A belt conveyor leaves a cabinet's plinth and runs toward a wall. This piece is the floor and sides of its housing, and carries about 22 kg of conveyor and covers; 120 a year, indoors.

Zero is the plinth's front face, the conveyor's middle and the ground. The plinth has M5 threads at x = ±126, z = 440 and 540. The conveyor's feet stand at z = 406.5, with M5 threads at x = ±83, 40, 300 and 560 out; its frame is 192 wide, and cables run beside it. A cover lies on top at z = 588.5, riveted at x = ±125, 43, 308 and 573 out. A wall sleeve 227 wide enters the far end from 718 out, with M4 threads in its sides at 730 out, z = 443 and 540, and needs ±5 of adjustment. These threads are in rivet nuts, whose heads stand 1 proud of the sleeve's sides. A rocker switch for a 13.1 × 19.4 cut-out goes near the far end.

One U of 1.5 mm steel gives floor and both sides without a seam under the belt. It is 232 wide outside, so the sleeve enters with 1 at each side, which the heads of its nuts just fill, and 18.5 remain beside the conveyor frame for cables. It ends 744 out and overlaps the sleeve by 26.

At the plinth each side turns outward in an ear 140 high, with two 5.5 holes for the M5 threads. Along the top, flanges turn outward to carry the cover and its rivets. They stop at 593, so the last 150 of the sides stay springy: they can give as the nuts' heads slide in, and close on them when the screws are tightened. Slots there have 10 of travel, which gives the ±5 along the tunnel.

Six 5.5 holes in the floor let the conveyor be screwed down from below. The switch sits low in the right side, at 705. Everything is cut flat, bent on the brake and powder coated.

CAD program (FreeCAD, mm):

```python
"""Tunnel trough."""

import FreeCAD as App
import Part
from FreeCAD import Vector

SHEET = 1.5
CLEAR = {3: 3.4, 4: 4.5, 5: 5.5, 6: 6.6}  # clearance holes of metric screws
RIVET_HOLE = 4.1
TUNNEL_HALF = 116
TUNNEL_L = 744
TUNNEL_LOW = 405
TUNNEL_TOP = 590
DECK_HALF = 137
DECK_LIP_L = 590
TROUGH_BOLTS = [(x, z) for x in (-126, 126) for z in (440, 540)]
RISER_Y = -308
RISER_RIVETS = (-265, 0, 265)
RISER_RIVET_X = 125
JOG_SWITCH = (-705, 424)
FRAME_SCREWS = (-40, -300, -560)
FRAME_SCREW_X = 83
SLEEVE_SCREWS, SLEEVE_SLOT = [(14 - TUNNEL_L, z) for z in (443, 540)], 10  # the sleeve is screwed on through slots, on site


def at_y(y):
    """Placement of a profile (x, z); it extrudes toward -y."""
    return App.Placement(Vector(0, y, 0), App.Rotation(Vector(1, 0, 0), 90))


def at_z(z):
    """Placement of a profile (x, y); it extrudes toward +z."""
    return App.Placement(Vector(0, 0, z), App.Rotation())


def outline(points, radii):
    """A polygon with square corners; radii rounds its corners, each by its own."""
    arcs, ends = [], []
    for i, (point, radius) in enumerate(zip(points, radii)):
        if not radius:
            arcs.append(None)
            ends.append((point, point))
            continue
        back = (points[i - 1] - point).normalize()
        ahead = (points[(i + 1) % len(points)] - point).normalize()
        first, last = point + back * radius, point + ahead * radius
        middle = point + (back + ahead) * (radius * (1 - 0.5 ** 0.5))
        arcs.append(Part.Arc(first, middle, last).toShape())
        ends.append((first, last))
    edges = []
    for i, arc in enumerate(arcs):
        if arc:
            edges.append(arc)
        edges.append(Part.LineSegment(ends[i][1], ends[(i + 1) % len(ends)][0]).toShape())
    return Part.Face(Part.Wire(edges))


def folded(place, points, t, length):
    """A sheet with square bends: one face runs through the points, and the metal lies on its left."""
    points = [Vector(x, y, 0) for x, y in points]
    ways = [(b - a).normalize() for a, b in zip(points, points[1:])]
    lefts = [Vector(-way.y, way.x, 0) for way in ways]
    shifts = [lefts[0], *[a + b for a, b in zip(lefts, lefts[1:])], lefts[-1]]
    other = [point + shift * t for point, shift in zip(points, shifts)]
    near = [0, *[2 * t if a.cross(b).z > 0 else t for a, b in zip(ways, ways[1:])], 0]
    far = [radius and 3 * t - radius for radius in near]
    sheet = outline(points + other[::-1], near + far[::-1]).extrude(Vector(0, 0, length))
    sheet.Placement = place
    return sheet


def slot(x, y, z, travel, d, reach=6):
    """Cutter along x for a slot that runs along y."""
    x, r, h = x - reach, d / 2, travel / 2
    edges = [
        Part.LineSegment(Vector(x, y - h, z - r), Vector(x, y + h, z - r)).toShape(),
        Part.Arc(Vector(x, y + h, z - r), Vector(x, y + h + r, z), Vector(x, y + h, z + r)).toShape(),
        Part.LineSegment(Vector(x, y + h, z + r), Vector(x, y - h, z + r)).toShape(),
        Part.Arc(Vector(x, y - h, z + r), Vector(x, y - h - r, z), Vector(x, y - h, z - r)).toShape(),
    ]
    return Part.Face(Part.Wire(edges)).extrude(Vector(2 * reach, 0, 0))


half, top, flange = TUNNEL_HALF, TUNNEL_TOP - SHEET, DECK_HALF - 2 * SHEET
start, wall_top = -2 * SHEET, TUNNEL_TOP - 3 * SHEET

channel = folded(at_y(start), [(-half, wall_top), (-half, TUNNEL_LOW), (half, TUNNEL_LOW), (half, wall_top)], SHEET, TUNNEL_L + start)
lips = [
    folded(at_y(start), [(half, wall_top - 5), (half, top - SHEET), (flange, top - SHEET)], SHEET, DECK_LIP_L),
    folded(at_y(start), [(-flange, top - SHEET), (-half, top - SHEET), (-half, wall_top - 5)], SHEET, DECK_LIP_L),
    folded(at_z(TUNNEL_LOW + 16), [(DECK_HALF, 0), (half - SHEET, 0), (half - SHEET, -10)], SHEET, 140),
    folded(at_z(TUNNEL_LOW + 16), [(SHEET - half, -10), (SHEET - half, 0), (-DECK_HALF, 0)], SHEET, 140),
]
trough = channel.multiFuse(lips).removeSplitter()

cutters = [Part.makeCylinder(CLEAR[5] / 2, 4, Vector(x, -2, z), Vector(0, 1, 0)) for x, z in TROUGH_BOLTS]
for side in (-1, 1):
    for y in RISER_RIVETS:
        cutters.append(Part.makeCylinder(RIVET_HOLE / 2, 4, Vector(side * RISER_RIVET_X, RISER_Y + y, top - 2)))
    for y in FRAME_SCREWS:
        cutters.append(Part.makeCylinder(CLEAR[5] / 2, 12, Vector(side * FRAME_SCREW_X, y, TUNNEL_LOW - 6)))
for x in (-half, half):
    for y, z in SLEEVE_SCREWS:
        cutters.append(slot(x, y, z, SLEEVE_SLOT, CLEAR[4]))
y, z = JOG_SWITCH
cutters.append(Part.makeBox(12, 13.1, 19.4, Vector(half - 6, y - 13.1 / 2, z - 19.4 / 2)))

result = trough.cut(cutters)
Part.show(result)
```
